A servo's circuit board is soldered straight onto the back of its motor, with copper close to the motor's steel can. Keep the two apart, please.

From the motor's axis: the can is 17 mm across, inside a 17.2 mm bore, and a 0.3 mm chamfer leaves its rear face flat over 16.4 mm. Two solder tags stand on it at 5.5 mm either side, each 1.1 mm wide, 0.3 mm thick and 1.7 mm long. They have to reach through the 0.8 mm board with enough left to solder.

The supply is 7.4 V, and the motor is shut down when the board's sensor reads 85 °C. Your part goes on after the tags are in place, enters the bore ahead of the motor and must stay put while the board is fitted. 50,000 a year.

A flat spacer is all this takes, so it is die cut from self-adhesive PET film. PET insulates far beyond 7.4 V and stands 85 °C. The adhesive holds it while the board goes on.

Thickness comes from the tags: 1.7 − 0.8 − 0.5 leaves 0.4 mm beyond the board for solder. The 0.5 mm film also sets the board's distance from the motor.

The disc is 16.4 mm across, so it covers the flat of the rear face except at the tags, and has (17.2 − 16.4) / 2 = 0.4 mm a side in the bore. A disc as wide as the can would have only (17.2 − 17) / 2 = 0.1 mm a side, too little for a film stuck on by hand: further off centre, its edge would catch and peel as the motor goes in.

Each tag gets a 3 mm notch, open to the edge, with its round end centred on the tag. That leaves 0.95 mm on either side for solder and for careless placing. Open notches slip past the tags more easily than closed holes, and their mouths are rounded to 1 mm so the film's corners don't lift.

The model, in CadQuery:

```python
"""Motor insulator."""

import cadquery as cq

FOAM_R = 1
MOTOR_D = 17
MOTOR_TAG_Y = 5.5
INSULATOR_D = 16.4  # the flat of the can's rear face
INSULATOR_T, INSULATOR_NOTCH = 0.5, 3

notches = (
    cq.Workplane("XY")
    .rarray(1, 2 * MOTOR_TAG_Y + MOTOR_D, 1, 2)
    .slot2D(MOTOR_D + INSULATOR_NOTCH, INSULATOR_NOTCH, 90)
    .extrude(INSULATOR_T)
)

disc = (
    cq.Workplane("XY")
    .circle(INSULATOR_D / 2)
    .extrude(INSULATOR_T)
    .cut(notches)
    .edges("|Z")
    .filter(lambda e: abs(e.Center().y) > MOTOR_TAG_Y + 1)
    .fillet(FOAM_R)
)

result = disc
```
